Inside a hexagonal turret, six small cameras must look out at exactly 60 degrees to each other, and a compass must sit away from a motor above. This part holds them all, so that they can be wired on the bench.

Heights are from the turret's floor, radii from its axis:
- Floor: 45 mm hole for all leads; three 2.9 mm tapping screws at 49 mm radius.
- Camera: 32 mm square board, holes on a 28 mm square, lens 15 mm across with its front 21.5 mm ahead of the board's back, and a 10 x 6 mm plug standing 4 mm out behind. Lens axes at 102.5 mm height. The windows' glass starts at 66.6 mm radius; stay 2 to 6 mm behind it.
- Compass: two holes 24 mm apart, and a 3 mm lead that leaves its back 4 mm right of the middle, seen from the front; at least 120 mm below a motor at 150 mm.
- Room: 128 mm across flats, with four posts reaching in to 55.5 mm radius near the floor, and round each window four bosses, 6 mm thick on a 27 mm square, reaching in to 60 mm radius; height 125 mm.
- Antenna: a coupler hangs from the lid to 120 mm height, at the rear and 58.5 mm radius. Its 3 mm lead goes down to the floor's hole too.
- Ten a year; jolts of 3 g.

One rigid column sets all six directions at once, which separate brackets could not do without adjustment. I print it in PA12 powder, standing upright, because it has features on every side.

The column is a hexagon, 76 mm across flats, with 3 mm walls and a closed top, 119 mm high. Studs 3 mm high carry the boards at 41 mm radius, which puts the lens fronts at 62.5 mm, 4.1 mm behind the glass. There the lenses stand 8.6 mm clear of the windows' bosses; as the column is lowered in, they pass between the upper two with 3 mm on each side. Behind each camera an 18 x 14 mm opening passes the plug, so the leads run down inside to the floor's hole. Each board has four studs but only two screws, on a diagonal.

The compass sits on the front face at 20 mm height, 130 mm below the motor, and an 8 mm hole behind it passes its lead. The other five faces have tall slots, 64 x 28 mm, which save material and let fingers reach the leads. The rear one also lets the antenna's lead into the column, so it must stay open.

The foot is 108 mm in diameter and 3.5 mm thick, and clears the posts by 1.5 mm.

CAD program (CadQuery, mm):

```python
"""Camera carrier. Holds the six cameras at 60 degrees to each other, and the compass.."""

import math
import cadquery as cq

TURRET_FLOOR = 7
EYE_H = 109.5
CARRIER_AF, CARRIER_WALL, CARRIER_H, CARRIER_FOOT_D, CARRIER_FOOT_T, CARRIER_SCREW_R = 76, 3, 119, 108, 3.5, 49
CAMERA_PITCH = 28
CAMERA_STAND = 3
COMPASS_H, COMPASS_PITCH, COMPASS_LEAD_X = 20, 24, 4  # low on the carrier, 130 from the lidar's motor
TWO_X = lambda p: [(-p / 2, 0), (p / 2, 0)]
FOUR = lambda a, b: [(sx * a / 2, sy * b / 2) for sx in (-1, 1) for sy in (-1, 1)]
COARSE = {3: 3.6, 5: 5.8}  # ISO 273, against printed pieces


def polar(r, angle):
    return r * math.cos(math.radians(angle)), r * math.sin(math.radians(angle))


def ring_of(r, count, start=0):
    return [polar(r, start + 360 * k / count) for k in range(count)]


CARRIER_SCREWS = ring_of(CARRIER_SCREW_R, 3)
CAMERA_SCREWS = [(-CAMERA_PITCH / 2, -CAMERA_PITCH / 2), (CAMERA_PITCH / 2, CAMERA_PITCH / 2)]
COMPASS_SCREWS = TWO_X(COMPASS_PITCH)


def facet(k, r, z):
    """The plane of the turret's k-th face, counted from the front, r from its axis."""
    nx, ny = polar(1, 60 * k - 90)
    return cq.Workplane(cq.Plane(origin=(r * nx, r * ny, z), xDir=(-ny, nx, 0), normal=(nx, ny, 0)))


def rounded_hexagon(across_flats, radius, height):
    corners = across_flats / math.cos(math.radians(30))
    return cq.Workplane("XY").polygon(6, corners).extrude(height).edges("|Z").fillet(radius)


eye = EYE_H - TURRET_FLOOR
face_r = CARRIER_AF / 2
stand_r = face_r + CAMERA_STAND
depth = CAMERA_STAND + CARRIER_WALL

carrier = (
    cq.Workplane("XY")
    .circle(CARRIER_FOOT_D / 2)
    .pushPoints(CARRIER_SCREWS)
    .circle(COARSE[3] / 2)
    .extrude(CARRIER_FOOT_T)
    .union(rounded_hexagon(CARRIER_AF, 5, CARRIER_H))
    .cut(rounded_hexagon(CARRIER_AF - 2 * CARRIER_WALL, 2, CARRIER_H - 5))
)

for k in range(6):
    stands = facet(k, face_r, eye).pushPoints(FOUR(CAMERA_PITCH, CAMERA_PITCH)).circle(2.5).extrude(CAMERA_STAND)
    carrier = carrier.union(stands)
carrier = carrier.union(facet(0, face_r, COMPASS_H).pushPoints(COMPASS_SCREWS).circle(2.5).extrude(CAMERA_STAND))

window = cq.Sketch().rect(18, 14).vertices().fillet(3).reset()
for k in range(6):
    carrier = carrier.cut(facet(k, stand_r, eye).placeSketch(window).extrude(-depth))
    carrier = carrier.cut(facet(k, stand_r, eye).pushPoints(CAMERA_SCREWS).circle(1.7 / 2).extrude(-depth))
for k in range(1, 6):
    carrier = carrier.cut(facet(k, stand_r, eye - 58).slot2D(64, 28, 90).extrude(-depth))
carrier = carrier.cut(facet(0, stand_r, COMPASS_H).pushPoints(COMPASS_SCREWS).circle(1.7 / 2).extrude(-depth))
carrier = carrier.cut(facet(0, stand_r, COMPASS_H).center(COMPASS_LEAD_X, 0).circle(4).extrude(-depth))

result = carrier
```
